Design the rear cross-member of a drone's cargo hatch, which also hinges and latches it. Take x to the right of the middle and z up from the chord plane. The hatch's inside is about 170 high at x = 0, where a 6 mm keel plate runs lengthwise from z = 130 up. The hatch turns on a 10 mm bush at x = -200, z = 85, outside the opening, and swings up 85° until it meets a screw head of 8.5 mm at x = -157, z = 120. A fixed coaming, from z = 132 to 138, reaches in to about x = -143 and must be cleared. On the right, a bought latch with a 5 mm bolt and two M3 screws 20 apart works at x = 115, z = 118. There are 24 mm between the frame behind and the cargo box. Suction on the whole hatch is about 200 N. Sixty a year.

The pivot lies outside the opening, so a straight arm would run into the coaming. The arm has to dip under it and come up inside: a gooseneck. From the pivot it goes down at 60°, then follows an arc of 95 mm radius up to the beam. The coaming's edge is about 78 mm from the pivot and the arc's inner edge 86, so the coaming stays inside the crook as the hatch swings.

Everything lies in one plane, so beam, gooseneck and latch lug are a single 3 mm plate of 6061-T6, laser-cut and tapped M3 for the latch. It fits easily between frame and box. The arm is 18 wide, and its straight part meets the stop screw at 85°.

The beam's top follows the hatch's inside. A slot 6.3 wide, from z = 149 up, halves it into the keel plate. The pivot hole is 10.3, which gives the bush its play.

CAD program (build123d, mm):

```python
"""Rear hinge bow. A bow of the hatch with its gooseneck at the left and the latch's lug at the right.
It is drawn lying flat: x is to the right of the middle, y is the height over the chord plane, and z points aft."""

import math
from bisect import bisect
from collections import namedtuple
from build123d import *

SIDES = (-1, 1)  # left, right
UPPER, LOWER = 1, -1
DECK_WALL = 1.4
BELLY_WALL = 1.8
SKIN_WALL = 1.2
BOND = 0.15
PLY = 6
SHEET = 3
PLAY = 0.3  # of a tab in its slot, and of a tube in a rib
PLAN = [(0, 1530, -556), (30, 1518, -547), (60, 1485, -520), (90, 1433, -488), (120, 1360, -469), (150, 1266, -462),
        (180, 1148, -459), (210, 985, -455), (240, 805, -449), (270, 625, -440), (290, 507, -432), (310, 415, -423),
        (330, 360, -413), (355, 322, -401), (390, 295, -386), (440, 277, -371), (510, 269, -359), (600, 262, -353),
        (700, 254, -350)]
TIP = (2850, 88, -296)
CAMBER = 0.02  # NACA 2415
ROOT_GROWTH = 0.2  # share of the root's extra chord that also thickens it
SPINE = [(-560, 70, 140, 100), (-440, 92, 190, 128), (-335, 110, 285, 141), (-110, 142, 440, 129), (100, 162, 480, 110),
         (300, 173, 410, 94), (500, 173, 345, 86), (725, 173, 305, 83), (950, 166, 275, 88), (1160, 135, 250, 88),
         (1380, 85, 210, 60), (1535, 40, 180, 36)]
BELLY = [(-560, 55, 140, 85), (-440, 85, 205, 170), (-335, 125, 275, 228), (-200, 165, 345, 256), (0, 175, 385, 248),
         (300, 175, 390, 238), (500, 172, 370, 234), (725, 158, 345, 226), (950, 132, 320, 202), (1160, 100, 290, 165),
         (1380, 58, 250, 110), (1535, 30, 220, 80)]
POD_X = 350
COAMING_Z = 138
COAMING_W = 20
HATCH_KEEL_Z = 130
HATCH_LAP_Z = 149
PIVOT_X = -200
PIVOT_Z = 85
GOOSE_R = 95
GOOSE_W = 18
GOOSE_EYE = 12
GOOSE_ANGLE = -60
BUSH_D = 10
BUSH_PLAY = 0.3
LATCH_X = 115
LATCH_Z = 118
LATCH_SCREWS = 20
BAY_FRAME_Y = 620
MAIN_FRAME_Y = 43
ALONG_X = Vector(1, 0, 0)
ALONG_Y = Vector(0, 1, 0)
CUT = Mode.SUBTRACT


def sin(degrees):
    return math.sin(math.radians(degrees))


HINGE_BOW_Y = (MAIN_FRAME_Y + PLY / 2 + BUSH_PLAY + SHEET / 2, BAY_FRAME_Y - PLY / 2 - BUSH_PLAY - SHEET / 2)


def faired(rows):
    """A batten (natural cubic spline) through a table: gives the other columns at any value of the first."""
    knots = [row[0] for row in rows]
    steps = [b - a for a, b in zip(knots, knots[1:])]
    columns, bends = list(zip(*rows))[1:], []
    for v in columns:
        lean, load = [0.0], [0.0]
        for i in range(1, len(steps)):
            pivot = 2 * (steps[i - 1] + steps[i]) - steps[i - 1] * lean[-1]
            kink = (v[i + 1] - v[i]) / steps[i] - (v[i] - v[i - 1]) / steps[i - 1]
            load.append((6 * kink - steps[i - 1] * load[-1]) / pivot)
            lean.append(steps[i] / pivot)
        bend = [0.0]
        for a, b in zip(lean[::-1], load[::-1]):
            bend.append(b - a * bend[-1])
        bends.append(bend[::-1])

    def read(value):
        i = min(max(bisect(knots, value) - 1, 0), len(steps) - 1)
        t = (value - knots[i]) / steps[i]
        u = 1 - t
        return [u * v[i] + t * v[i + 1] + ((u**3 - u) * m[i] + (t**3 - t) * m[i + 1]) * steps[i] ** 2 / 6 for v, m in zip(columns, bends)]

    return read


root_edges = faired([(-x, lead, trail) for x, lead, trail in PLAN[:0:-1]] + PLAN)
HUMPS = {UPPER: faired(SPINE), LOWER: faired(BELLY)}


def straight_edges(x):
    share = (abs(x) - PLAN[-1][0]) / (TIP[0] - PLAN[-1][0])
    return [a + (b - a) * share for a, b in zip(PLAN[-1][1:], TIP[1:])]


def edges_at(x):
    """Leading and trailing edge at x."""
    return root_edges(x) if abs(x) < PLAN[-1][0] else straight_edges(x)


def naca(f, camber=0.0):
    """Height of a 15% NACA four-digit section at the share f of its chord, in chords."""
    f = min(max(f, 0), 1)
    half = 0.75 * (0.2969 * math.sqrt(f) - 0.126 * f - 0.3516 * f**2 + 0.2843 * f**3 - 0.1036 * f**4)
    return half + camber * (1 - ((f - 0.4) / (0.4 if f < 0.4 else 0.6)) ** 2)


def height(x, y, side):
    """Distance of the outer skin from the chord plane: the wing section, with the spine or the belly on it."""
    (lead, trail), (plain_lead, plain_trail) = edges_at(x), straight_edges(x)
    chord, plain = lead - trail, plain_lead - plain_trail
    section = naca((lead - y) / chord, CAMBER * side) * (plain + (chord - plain) * ROOT_GROWTH)
    if abs(x) > PLAN[-1][0]:
        return section
    crown, foot, rise = HUMPS[side](y)
    shoulder, nose, stern = (9, 120, 28) if side == UPPER else (22, 160, 28)  # lengths over which it is rounded off
    flank = shoulder * sum(math.log1p(math.exp((s * x - crown) / shoulder)) for s in SIDES) / (foot - crown)
    fullness = 1 - 0.22 * (x / crown) ** 2 / (1 + (x / crown) ** 2 / 4) if side == UPPER else 1 + 0.9 * flank
    ends = math.tanh(math.sqrt(max(lead - y, 0) / nose)) * math.tanh(max(y - trail, 0) / stern)
    return section + rise * fullness * max(1 - flank, 0) ** 2 * ends


def wing(x, turn, side):
    """A point of pod or wing; turn runs from 0 at the leading edge to pi at the trailing edge."""
    lead, trail = edges_at(x)
    y = lead - (lead - trail) * (1 - math.cos(turn)) / 2
    return Vector(x, y, side * height(x, y, side))


def turn_at(form, x, y):
    lead, trail = form(x, 0, UPPER).Y, form(x, math.pi, UPPER).Y
    return math.acos(min(max(1 - 2 * (lead - y) / (lead - trail), -1), 1))


def beneath(form, x, turn, side, depth, across=ALONG_X, thick=0):
    """The point that lies depth under the skin, on the edge of a plate that stands square to across."""
    chordwise = form(x, min(turn + 0.004, math.pi), side) - form(x, max(turn - 0.004, 0), side)
    spanwise = form(x + 0.5, turn, side) - form(x - 0.5, turn, side)
    inward = spanwise.normalized().cross(chordwise.normalized()).normalized() * side
    lean = inward.dot(across)
    flat = inward - across * lean
    return form(x, turn, side) + flat * ((depth + abs(lean) * thick / 2) / flat.dot(flat))


def limit(inside, low, high):
    """The value between low and high at which inside stops being true."""
    for _ in range(40):
        middle = (low + high) / 2
        low, high = (middle, high) if inside(middle) else (low, middle)
    return low


def half_width(y):
    return limit(lambda x: edges_at(x)[1] < y < edges_at(x)[0], 0, POD_X + 20)


def under_hatch(x, y, z):
    """Whether the point is clear of the spine's inner face."""
    slope = math.hypot(height(x + 1, y, UPPER) - height(x - 1, y, UPPER), height(x, y + 1, UPPER) - height(x, y - 1, UPPER)) / 2
    return height(x, y, UPPER) - z > (DECK_WALL + BOND) * math.hypot(1, slope)


Moulding = namedtuple("Moulding", "form stations points upper lower", defaults=[SKIN_WALL, SKIN_WALL])
POD = Moulding(wing, range(-18, 367, 6), 96, DECK_WALL, BELLY_WALL)


def wall_of(moulding, side):
    return moulding.upper if side == UPPER else moulding.lower


def plate(thick):
    """The plane of a flat piece that lies evenly about z = 0."""
    return Plane.XY.offset(-thick / 2)


def holes(d, *places):
    with Locations(*places):
        Circle(d / 2, mode=CUT)


def slots(width, depth, *places, radius=0, mode=CUT):
    with Locations(*places):
        RectangleRounded(width, depth, radius, mode=mode) if radius else Rectangle(width, depth, mode=mode)


def band(xs, ys, mode):
    slots(abs(xs[1] - xs[0]), abs(ys[1] - ys[0]), (sum(xs) / 2, sum(ys) / 2), mode=mode)


def frame_outline(y, thick):
    """The pod's section at y inside the skins, as (x, z)."""
    half = half_width(y)
    closed = half < POD_X
    stations = [half * (sin(90 * k / 48) if closed else k / 48) for k in range(49)]
    lines = []
    for side in (UPPER, LOWER):
        line = [beneath(wing, x, turn_at(wing, x, y), side, wall_of(POD, side) + BOND, ALONG_Y, thick) for x in stations]
        lines.append([(p.X, p.Z) for p in line])
    if closed:
        lines[0][-1] = lines[1][-1] = (min(lines[0][-1][0], lines[1][-1][0]), 0)
    with BuildSketch() as outline:
        with BuildLine():
            top, bottom = [Spline([(-x, z) for x, z in line[:0:-1]] + line) for line in lines]
            if not closed:
                Line(top @ 0, bottom @ 0)
                Line(top @ 1, bottom @ 1)
        make_face()
    return outline.sketch


def opening_at(y):
    return limit(lambda x: under_hatch(x, y, COAMING_Z), 0, 220) - COAMING_W


def bow_beam(y):
    half = opening_at(y) - 14
    band((-half, half), (HATCH_KEEL_Z, 300), Mode.ADD)


def keel_lap():
    band((-(PLY + PLAY) / 2, (PLY + PLAY) / 2), (HATCH_LAP_Z, 300), CUT)


def latch_holes(x):
    holes(5.5, (x, LATCH_Z))
    holes(3, *[(x + s * LATCH_SCREWS / 2, LATCH_Z) for s in SIDES])  # M3


y = HINGE_BOW_Y[0]

with BuildPart() as bow:
    with BuildSketch(plate(SHEET)):
        bow_beam(y)
        with BuildLine():
            arc = CenterArc((PIVOT_X, PIVOT_Z), GOOSE_R, GOOSE_ANGLE, 38 - GOOSE_ANGLE, mode=Mode.PRIVATE)
        SlotArc(arc, GOOSE_W)
        with Locations(Location((PIVOT_X, PIVOT_Z), GOOSE_ANGLE)):
            Circle(GOOSE_EYE)
            Rectangle(GOOSE_R, GOOSE_W, align=(Align.MIN, Align.CENTER))
        half = opening_at(y) - 14
        band((LATCH_X - 17, max(half, LATCH_X + 17)), (LATCH_Z - 9, HATCH_KEEL_Z + 5), Mode.ADD)
        add(frame_outline(y, SHEET), mode=Mode.INTERSECT)
        keel_lap()
        holes(BUSH_D + 0.3, (PIVOT_X, PIVOT_Z))
        latch_holes(LATCH_X)
    extrude(amount=SHEET)

result = bow.part
```
